An air cylinder lifts an arm by pulling on a pin. This part joins the piston rod to that pin.

- Pin: 40 mm in diameter. It turns in a lined bush of 44 mm outside diameter and 40 mm length, which this part holds.
- Rod: M24 × 2 thread, 35 mm long. Its shoulder lies 80 mm from the pin's centre.
- Space along the pin, between a collar and an end cap: 41 mm.
- Load: 21 kN pull at 7 bar, repeated with every lift.
- The arm swings 56 degrees about the pin.
- Indoors, with no regular greasing.
- 60 a year: each machine has two cylinders.

With 41 mm between collar and cap and a 40 mm bush, the eye is 40 mm thick. It holds the bush over its full length and keeps 1 mm of play.

The head has a 42 mm radius round a 44 mm bore, so each side is 20 mm wide. A pull of 21 kN on two sides of 20 × 40 mm gives 13 MPa, which leaves plenty for fatigue and for a flame-cut edge. The flanks run straight to a foot 48 mm wide, where 8 mm of steel remains on each face beside the M24 thread.

The thread is 40 mm deep for the rod's 35 mm, and the tap drill's point stops 8 mm short of the bush. The foot's end face meets the rod's shoulder.

S355 plate of 45 mm is flame cut and milled on both sides to 40 mm, as plate rolled to 40 mm may be over 1 mm too thick and use up the play. It is then bored for the bush, and the foot's end is faced square and tapped, so that the rod's shoulder seats all round. For 60 a year a forging die would not pay.

CAD program (CadQuery, mm):

```python
"""Rod eye."""

import math
import cadquery as cq

EYE_R = 42
EYE_T = 40
EYE_L = 80
BUSH_D = 44
ROD_THREAD = 24
ROD_PITCH = 2
ROD_END_DEPTH = 40

FOOT = 24  # half the width at the rod end
TAP_DRILL = ROD_THREAD - ROD_PITCH

# where the right flank touches the eye
angle = math.atan2(EYE_L, -FOOT) - math.acos(-EYE_R / math.hypot(FOOT, EYE_L))
tx, ty = EYE_R * math.cos(angle), EYE_R * math.sin(angle)

body = (
    cq.Workplane("XY")
    .moveTo(-FOOT, -EYE_L)
    .lineTo(FOOT, -EYE_L)
    .lineTo(tx, ty)
    .threePointArc((0, EYE_R), (-tx, ty))
    .close()
    .extrude(EYE_T)
    .faces(">Z")
    .workplane(origin=(0, 0, 0))
    .hole(BUSH_D)
)

# a tapped hole has its tap drill going on past the thread, to a point
drill_depth = ROD_END_DEPTH + 3 * ROD_PITCH
tip = TAP_DRILL / 2 / math.tan(math.radians(70))
rod_hole = (
    cq.Workplane("XY", origin=(0, -EYE_L, EYE_T / 2))
    .polyline([
        (0, -2),
        (ROD_THREAD / 2, -2),
        (ROD_THREAD / 2, ROD_END_DEPTH),
        (TAP_DRILL / 2, ROD_END_DEPTH),
        (TAP_DRILL / 2, drill_depth),
        (0, drill_depth + tip),
    ])
    .close()
    .revolve(360, (0, 0), (0, 1))
)

result = body.cut(rod_hole)
```
